The wearer of a kneeling support sits on this padding with up to 1,200 N, while the calf lies under it. It surrounds a stiff core, 106 mm wide, that is screwed to the side tubes at two screw lines 100 mm apart. From the front line, the core's deck is 6 mm toward the calf, its foot 23 mm, and the deck has twelve 14 mm holes. Four 17 mm bosses reach out to 66 mm either side of the middle and must stay open for M6 screws; the rear two sit 0.8 mm nearer the calf. A beam 19 mm wide runs along each screw line from boss to boss: from 27 mm off the middle it climbs outward, to 9.5 mm above the line at the core's sides. Beside each rear boss, 9 mm toward the calf from its centre, a 3 mm peg on a 4.4 mm rib reaches out to 69 mm and must stay clear. The tubes' inner faces are 140 mm apart, and an ankle strap needs at least 6 mm between padding and tube on each side. Calves measure up to 430 mm round. The seat gets rained on and splashed with grout; 6,000 a year.

Wet grout rules out a sewn cover, so this is self-skinning polyurethane, foamed round the core. The foam runs through the deck's holes and locks itself on without glue.

The block is 175 mm long and 77 mm thick. Its sitting face is 18 mm above the screw line, which gives 24 mm of foam over the deck. Over the beams' raised ends only about 8 mm is left, so the seat is hardest there, beside its four bosses. About 100 × 120 mm of that face is flat, so 1,200 N presses with 0.1 MPa.

A hollow of 58 mm radius, 27 mm deep, takes the calf, and its edges are blended at 8 mm. The thickest calf, 430 mm round, has a radius of 68 mm: it meets the blended edges first, 5 mm off the bottom, and reaches the bottom only once flesh and foam have given about 4 mm at each edge. At its deepest, 9 mm of foam still covers the core's foot.

The sides are 120 mm apart, with a 5 mm bead standing 2 mm proud and a panel sunk 3 mm inside it. Over the beads it measures 124 mm, so 8 mm is left on each side for the strap. Holes of 12 mm keep foam out of the bosses.

The model, in build123d:

```python
"""Seat cushion, about the front screw line: x toward the rear line, z toward the calf, so the sitting face lies at z = -18. The lower screws and bosses are the rear ones."""

import functools
import math
from build123d import *

SPAN = 160  # between the tubes' centres
TUBE_D = 20
TUBE_LEGS = (465, 131, 165, 150)  # corner to corner: runner, lower post, upper post, seat rail
TUBE_BENDS = (85, 31, 76)
TUBE_BEND_R = 50
END_TO_HOLE = 20
KNEE_PITCH = 120  # pivot to cross bar
SEAT_PITCH = 100
SCREW_D = 6
SADDLE_WEB = 2.5
PEG_D, PEG_L, PEG_PLAY, PEG_OFFSET = 3, 3, 0.4, 9.2  # beside the core's lower bosses: it turns the saddle, a spacer between boss and tube, to suit the tube's bend
PEG_RIB_D = 4.4
SOCKET_Y = (SPAN - TUBE_D) / 2 - SADDLE_WEB  # where the clamped faces lie
BAR_D = 12
INSERT_L, INSERT_FLANGE_T = 13, 1.3  # moulded in; the flange takes the screw's clamp, so that the nylon bears none of it
INSERT_HEX, INSERT_GROOVE_D, INSERT_GROOVE_W = 9, 7.5, 2  # the nylon grips the hexagon against turning and fills two grooves against pulling
FINE_DRAFT = 0.5
PIN_DRAFT = 4
SEAT_ABOVE, SEAT_BELOW = 35, 140
SEAT_BACK, SEAT_FRONT = 18, 59
SEAT_SMALL_R, SEAT_LARGE_R = 26, 49
SEAT_W = 120  # the ankle strap passes between it and the tubes
WELT_D, WELT_IN, WELT_PROUD = 5, 1.8, 2  # bead round each side
PANEL_IN, PANEL_SLOPE, PANEL_DEEP = 5.5, 2.5, 3  # the side panel lies sunk inside the bead
TROUGH_R, TROUGH_DEEP, TROUGH_BLEND = 58, 27, 8  # hollow for the calf
CORE_W, CORE_DECK, CORE_FOOT, CORE_WALL = 106, 6, 23, 2.2  # the deck is slung below the screws, under 24 of foam
CORE_RIBS, CORE_RIB_T, CORE_RIB_PITCH, CORE_KEY_PITCH, CORE_KEY_HOLE = 2, 1.6, 28, 22, 14
BEAM_W, BEAM_TOP, BEAM_CRANK = 19, 5, 26  # two hollow, round-topped beams, whose ends are cranked up to the bosses
CORE_BOSS_D, CORE_BORE_DEEP = 17, 14  # the mould's pin, which carries the insert, leaves room past the screw's tip
CORE_BOSS_Y = SOCKET_Y - INSERT_FLANGE_T
PEG_RIB_H = CORE_BOSS_Y - CORE_W / 2 - PEG_PLAY  # short of the saddle, so that it bears no load


def sin(degrees):
    return math.sin(math.radians(degrees))


def cos(degrees):
    return math.cos(math.radians(degrees))


def tan(degrees):
    return math.tan(math.radians(degrees))


TUBE_SETBACKS = [0, *(TUBE_BEND_R * tan(angle / 2) for angle in TUBE_BENDS), 0]
TUBE_STRAIGHTS = [leg - TUBE_SETBACKS[k] - TUBE_SETBACKS[k + 1] for k, leg in enumerate(TUBE_LEGS)]
TUBE_CORNERS = [Vector(0, 0, END_TO_HOLE)]
for k, leg in enumerate(TUBE_LEGS):
    TUBE_CORNERS.append(TUBE_CORNERS[-1] - Vector(sin(sum(TUBE_BENDS[:k])), 0, cos(sum(TUBE_BENDS[:k]))) * leg)
RAIL_END = Pos(TUBE_CORNERS[-1]) * Rot(0, sum(TUBE_BENDS) - 180, 0)
SEAT = RAIL_END * Pos(0, 0, -END_TO_HOLE) * Rot(0, 90, 0)
SEAT_BEND = TUBE_STRAIGHTS[-1] - END_TO_HOLE  # the lower screw stands just past the start of the last bend
SEAT_TURN = math.degrees(math.asin((SEAT_PITCH - SEAT_BEND) / TUBE_BEND_R))
SEAT_SCREWS = [Pos(0, 0, 0), Pos(SEAT_PITCH, 0, TUBE_BEND_R * (1 - cos(SEAT_TURN)))]
PIVOT, BAR = Pos(0, 0, 0), Pos(0, 0, -KNEE_PITCH)
SCREWED = [PIVOT, BAR, *(SEAT * screw * Rot(0, -90 - turn, 0) for screw, turn in zip(SEAT_SCREWS, (0, SEAT_TURN)))]  # z along the tube
OUTER, INNER = -1, 1  # the sides, along y


def outward(side, y):
    """A place y from the middle on that side, with its z pointing away from the leg."""
    return Pos(0, side * y, 0) * Rot(-side * 90, 0, 0)


INSERTS = [screw * outward(side, SOCKET_Y) for side in (OUTER, INNER) for screw in SEAT_SCREWS]  # on the seat
PEGS = [SEAT.inverse() * SCREWED[-1] * outward(side, CORE_W / 2) * Pos(PEG_OFFSET, 0, 0) for side in (OUTER, INNER)]  # on the seat, toward the bend's centre


def core_beam(screw, inset=0):
    """The seat core's beam from boss to boss at that screw, set in by inset."""
    end_top, middle = screw.position.Z - BEAM_W / 2, CORE_W / 2 - BEAM_CRANK
    with BuildPart() as beam:
        for y, top in ((-CORE_W / 2, end_top), (-middle, BEAM_TOP), (middle, BEAM_TOP), (CORE_W / 2, end_top)):
            with BuildSketch(Plane.XZ.offset(y)) as section:
                with Locations((screw.position.X, CORE_FOOT + CORE_WALL)):
                    Trapezoid(BEAM_W - 2 * inset, CORE_FOOT + CORE_WALL - top - inset, 90 - FINE_DRAFT, rotation=180, align=(Align.CENTER, Align.MIN))
                fillet(section.vertices().group_by(Axis.Y)[0], BEAM_W / 2 - inset - 1)
        loft(ruled=True)
    return beam.part


@functools.cache
def make_seat_core():
    foot = Plane((SEAT_PITCH / 2, 0, CORE_FOOT), x_dir=(1, 0, 0), z_dir=(0, 0, -1))
    with BuildPart() as within_rim:
        with BuildSketch(foot):
            Rectangle(2 * SEAT_PITCH, CORE_W - 2 * CORE_WALL)
        extrude(amount=2 * CORE_FOOT, taper=FINE_DRAFT)
    with BuildPart() as core:
        with BuildSketch(foot):
            Rectangle(SEAT_PITCH, CORE_W)
        extrude(amount=CORE_FOOT - CORE_DECK)
        add([core_beam(screw) for screw in SEAT_SCREWS])
        split(bisect_by=foot, keep=Keep.TOP)
        add([core_beam(screw, CORE_WALL) & within_rim.part for screw in SEAT_SCREWS], mode=Mode.SUBTRACT)
        with BuildSketch(foot):  # pockets between the ribs
            Rectangle(SEAT_PITCH - BEAM_W, CORE_W - 2 * CORE_WALL)
            with GridLocations(CORE_RIB_PITCH, 0, CORE_RIBS, 1):
                Rectangle(CORE_RIB_T, CORE_W, mode=Mode.SUBTRACT)
        extrude(amount=CORE_FOOT - CORE_DECK - CORE_WALL, taper=FINE_DRAFT, mode=Mode.SUBTRACT)
        with Locations(foot), GridLocations(CORE_RIB_PITCH, CORE_KEY_PITCH, CORE_RIBS + 1, 4):  # the foam keys through the deck
            Cylinder(CORE_KEY_HOLE / 2, 2 * CORE_FOOT, mode=Mode.SUBTRACT)
        with BuildSketch(*(Plane(screw * outward(side, CORE_W / 2)) for side in (OUTER, INNER) for screw in SEAT_SCREWS)):
            Circle(CORE_BOSS_D / 2)
        extrude(amount=CORE_BOSS_Y - CORE_W / 2, taper=FINE_DRAFT)
        with BuildSketch(*(Plane(peg) for peg in PEGS)):
            Circle(PEG_RIB_D / 2)
        extrude(amount=PEG_RIB_H, taper=FINE_DRAFT)
        with BuildSketch(*(Plane(peg).offset(PEG_RIB_H) for peg in PEGS)):
            Circle(PEG_D / 2)
        extrude(amount=PEG_L + PEG_PLAY, taper=PIN_DRAFT)
        with Locations(*INSERTS):
            add(make_insert(), mode=Mode.SUBTRACT)
            Hole(SCREW_D / 2, CORE_BORE_DEEP)
    return core.part


def seat_outline(inset=0):
    with BuildSketch(Plane.XZ) as outline:
        with Locations(((SEAT_BELOW - SEAT_ABOVE) / 2, (SEAT_FRONT - SEAT_BACK) / 2)):
            Rectangle(SEAT_ABOVE + SEAT_BELOW - 2 * inset, SEAT_FRONT + SEAT_BACK - 2 * inset)
        corners = outline.vertices().sort_by(Axis((0, 0, 0), (1, 1, 0)))
        fillet([corners[0], corners[3]], SEAT_SMALL_R - inset)
        fillet([outline.vertices().sort_by_distance(corner)[0] for corner in corners[1:3]], SEAT_LARGE_R - inset)
    return outline.sketch.face()


def seat_panel(side):
    """What the sunk side panel leaves free."""
    with BuildPart() as panel:
        loft([Pos(0, side * y, 0) * seat_outline(inset) for y, inset in ((SEAT_W / 2, PANEL_IN), (SEAT_W / 2 - PANEL_DEEP, PANEL_IN + PANEL_SLOPE))], ruled=True)
    return panel.part


@functools.cache
def seat_body():
    """The seat as its skin shows it."""
    with BuildPart() as seat:
        extrude(seat_outline(), amount=SEAT_W / 2, both=True)
        with Locations((0, 0, SEAT_FRONT - TROUGH_DEEP + TROUGH_R)):
            Cylinder(TROUGH_R, 3 * SEAT_BELOW, rotation=(0, 90, 0), mode=Mode.SUBTRACT)
        fillet(seat.faces().sort_by_distance((SEAT_PITCH / 2, 0, SEAT_FRONT))[0].edges(), TROUGH_BLEND)
        for side in (OUTER, INNER):
            seam = Pos(0, side * ((SEAT_W - WELT_D) / 2 + WELT_PROUD), 0) * seat_outline(WELT_IN).outer_wire()
            with BuildSketch(Plane(seam @ 0, z_dir=seam % 0)):
                Circle(WELT_D / 2)
            sweep(path=seam)
            add(seat_panel(side), mode=Mode.SUBTRACT)
    return seat.part


def make_insert():
    """About its flange's face."""
    body = INSERT_L - INSERT_FLANGE_T
    with BuildPart() as insert:
        with BuildSketch():
            RegularPolygon(INSERT_HEX / 2, 6, major_radius=False)
        extrude(amount=-INSERT_L)
        Cylinder(BAR_D / 2, INSERT_FLANGE_T, align=(Align.CENTER, Align.CENTER, Align.MAX))
        with BuildSketch(Plane.XZ):
            with Locations(*((INSERT_GROOVE_D / 2, -INSERT_FLANGE_T - body * k / 3) for k in (1, 2))):
                Rectangle(INSERT_HEX, INSERT_GROOVE_W, align=(Align.MIN, Align.CENTER))
        revolve(axis=Axis.Z, mode=Mode.SUBTRACT)
        Hole(SCREW_D / 2)
    return insert.part


with BuildPart() as cushion:
    add(seat_body())
    add(make_seat_core(), mode=Mode.SUBTRACT)
    with Locations(*INSERTS):  # no foam gets into the bosses
        Hole(BAR_D / 2, CORE_BORE_DEEP + 1)

result = cushion.part
```
